Two joints of a robot's wrist have hollow gear shafts that spin at 3,000 rpm, and the wrist's leads pass through them. This part keeps leads and shaft apart. The shafts' bore is 29 mm, and the longer one, with its pulley, ends 142.5 mm, and the heads of the pulley's screws 145.5 mm, from the joint's output face. In that face is a recess 44 mm wide and 3 mm deep, closed by the slowly turning link, to which the part can be fixed. A plug of 20 mm diameter must be drawn through it when the harness is fitted. One design should serve both joints, 400 pieces a year.

The room is a ring between a 20 mm plug and a 29 mm shaft. A bore of 22 mm lets the plug through with 1 mm all round. An outside of 26 mm leaves a 2 mm wall and keeps 1.5 mm from the spinning shaft.

Acetal suits this: it is smooth for the leads, turns cleanly from bar at this thin wall, and does no harm to the shaft if it ever touches.

The sleeve is 147 mm long, so it stands 4.5 mm past the longer shaft and 1.5 mm past the screw heads on its pulley. No lead in it can reach the shaft's edge; where the leads turn aside beyond it, they must be led in a bow clear of the heads. In the shorter joint it simply stands out further.

A collar of 43.8 x 2.8 mm lies in the recess with a little play. Three countersunk M3 screws on a 35 mm circle hold it to the link, with their heads flush. The sleeve thus turns slowly with the link, and the leads never touch the fast shaft.

The part in CadQuery (millimetres):

```python
"""Wrist sleeve."""

import cadquery as cq

RUN = 0.1                          # running play on a diameter
EDGE = 0.3
SCREW, CLEARANCE = 3, 3.4

SLEEVE_FLANGE = (44, 3)            # the collars of the wrist's cable sleeves lie in a recess of the output
WRIST_SLEEVE_D, WRIST_SLEEVE_BORE, WRIST_SLEEVE_H, WRIST_COLLAR = 26, 22, 147, SLEEVE_FLANGE[1] - 2 * RUN

# collar
sleeve = (
    cq.Workplane("XY")
    .circle((SLEEVE_FLANGE[0] - 2 * RUN) / 2)
    .extrude(WRIST_COLLAR)
    .edges("%CIRCLE")
    .chamfer(EDGE)
)

# tube
sleeve = (
    sleeve.faces(">Z")
    .workplane(origin=(0, 0, WRIST_COLLAR))
    .circle(WRIST_SLEEVE_D / 2)
    .extrude(WRIST_SLEEVE_H - WRIST_COLLAR)
    .faces(">Z")
    .edges()
    .chamfer(EDGE)
)

# bore
sleeve = (
    sleeve.faces(">Z")
    .workplane(origin=(0, 0, WRIST_SLEEVE_H))
    .hole(WRIST_SLEEVE_BORE)
    .edges("%CIRCLE")
    .edges(cq.selectors.RadiusNthSelector(0))
    .chamfer(EDGE)
)

# screws, for ISO 10642 heads
result = (
    sleeve.copyWorkplane(cq.Workplane("XY", origin=(0, 0, WRIST_COLLAR)))
    .polarArray(35 / 2, 0, 360, 3)
    .cskHole(CLEARANCE, 2.24 * SCREW, 90)
)
```
